A drone's legs pull out for transport. Please design the socket that holds a leg's end; one design serves top and bottom, 240 a year.

Datum is the middle of its seat, z toward the leg. The top seat has four M5 threads at (±6.5, ±9), the bottom one two at (±6.5, 0). The leg is an octagonal tube, 26 mm in x and 40 mm in y, corners cut by 7 mm, with a 1.5 mm wall.

A cam lever clamps it. The lever pivots at (15.7, 27, 32) on an axis along z, with a cam of 6.5 mm radius whose centre, when shut, lies 1.2 mm from the pivot toward -x, and pulls an M4 bolt along x with 1.2 kN to close the grip by 1 mm. A peg on the lever enters the leg from +x at y = -7, z = 32, and needs a 5.5 mm hole.

Over the first 20 mm stay within ±25 mm in y, to pass a plate. A hard landing brings 190 N m about y at the seat. Outdoor use.

The socket must be stiff at its seat and flexible where it grips. It is milled from 7075-T6 and anodised against the weather, 39 mm long, with walls of about 3.4 mm and a 5 mm floor. Just above the floor the full section has about 3,700 mm³: 190,000 / 3,700 = 51 MPa. Six floor holes suit both seats; the screw heads stand inside the hollow leg.

The bore has 0.12 mm of play a side, so the leg slides in by hand. A 3.2 mm slit splits the lug and the wall beside it. Alone, it would leave the wall tied to the cup, too stiff to close by 1 mm. A second slit across the -x side therefore frees a jaw 14.5 mm high, and an 8 mm round relief ends the first.

The lug is 16 mm wide, so the cam bears on its face at x = 8. It starts at z = 25, beyond the plate.

CAD program (CadQuery, mm):

```python
"""Leg socket."""

from math import sqrt
import cadquery as cq

TUBE_W, TUBE_H, TUBE_CHAMFER, TUBE_R = 26, 40, 7, 3
LEAD_IN = 0.4
SLIT = 3.2
SOCKET_L, SOCKET_BASE, SOCKET_WALL, SOCKET_PLAY = 39, 5, 3.5, 0.12
SEAT_SCREW_X, SEAT_SCREW_Y = 6.5, 9  # four screws hold the upper socket against the landing's moment, two the lower
LUG_T, LUG_H, LUG_Y = 16, 14, 27
JAW_H, JAW_END, RELIEF_D = 14.5, -1, 8  # a second slit, across the -x side, frees a jaw from the socket's cup; a round relief ends the first
PEG_AT = 34
PEG_HOLE = 5.5
CAM_Z = SOCKET_L - LUG_H / 2
SIDES = (1, -1)
CLEAR = {2.2: 2.4, 2.5: 2.8, 3: 3.4, 4: 4.5, 5: 5.5}


def four(u, v):
    return [(a * u, b * v) for a in SIDES for b in SIDES]


SEAT_SCREWS = {"upper": four(SEAT_SCREW_X, SEAT_SCREW_Y), "lower": [(s * SEAT_SCREW_X, 0) for s in SIDES]}
SOCKET_W, SOCKET_H = TUBE_W + 2 * SOCKET_WALL, TUBE_H + 2 * SOCKET_WALL
JAW_Z = SOCKET_L - JAW_H


def tube_section(start, end, grow=0.0, radius=None):
    """The tube's outline, grown all round, from one height to another."""
    return (
        cq.Workplane("XY", origin=(0, 0, start))
        .rect(TUBE_W + 2 * grow, TUBE_H + 2 * grow)
        .extrude(end - start)
        .edges("|Z").chamfer(TUBE_CHAMFER + grow * (2 - sqrt(2)))
        .edges("|Z").fillet(radius or TUBE_R + grow)
    )


def make_leg_socket():
    """Its seat is at z = 0, and the leg goes in from +z."""
    lug = (
        cq.Workplane("XY", origin=(0, LUG_Y - 2, SOCKET_L - LUG_H))
        .rect(LUG_T, 16)
        .extrude(LUG_H)
        .edges("|Z").fillet(2)
    )
    mouth = cq.selectors.BoxSelector(
        (-TUBE_W / 2 - 1, -TUBE_H / 2 - 1, SOCKET_L - 1),
        (TUBE_W / 2 + 1, TUBE_H / 2 + 1, SOCKET_L + 1),
        boundingbox=True,
    )
    socket = (
        tube_section(0, SOCKET_L, SOCKET_WALL, TUBE_R)
        .union(lug)
        .cut(tube_section(SOCKET_BASE, SOCKET_L, SOCKET_PLAY))
        .faces(">Z").edges(mouth).chamfer(LEAD_IN)
    )

    slit = cq.Workplane("XZ").center(0, SOCKET_L - SLIT).rect(SLIT, 2 * JAW_H).extrude(-(LUG_Y + 10))
    relief = cq.Workplane("XZ").center(0, JAW_Z - RELIEF_D / 2).circle(RELIEF_D / 2).extrude(-(LUG_Y + 10))
    jaw_slit = (
        cq.Workplane("YZ")
        .center(JAW_END + SOCKET_H / 2, JAW_Z - SLIT / 2)
        .slot2D(SOCKET_H, SLIT)
        .extrude(-SOCKET_W)
    )
    socket = socket.cut(slit).cut(relief).cut(jaw_slit)

    seat_holes = (
        cq.Workplane("XY")
        .pushPoints(SEAT_SCREWS["upper"] + SEAT_SCREWS["lower"])
        .circle(CLEAR[5] / 2)
        .extrude(SOCKET_BASE)
    )
    lug_hole = cq.Workplane("YZ", origin=(LUG_T / 2, LUG_Y, CAM_Z)).circle(CLEAR[4] / 2).extrude(-LUG_T)
    peg_hole = (
        cq.Workplane("YZ", origin=(SOCKET_W / 2, LUG_Y - PEG_AT, CAM_Z))
        .circle(PEG_HOLE / 2)
        .extrude(-SOCKET_WALL)
    )
    return socket.cut(seat_holes).cut(lug_hole).cut(peg_hole)


result = make_leg_socket()
```
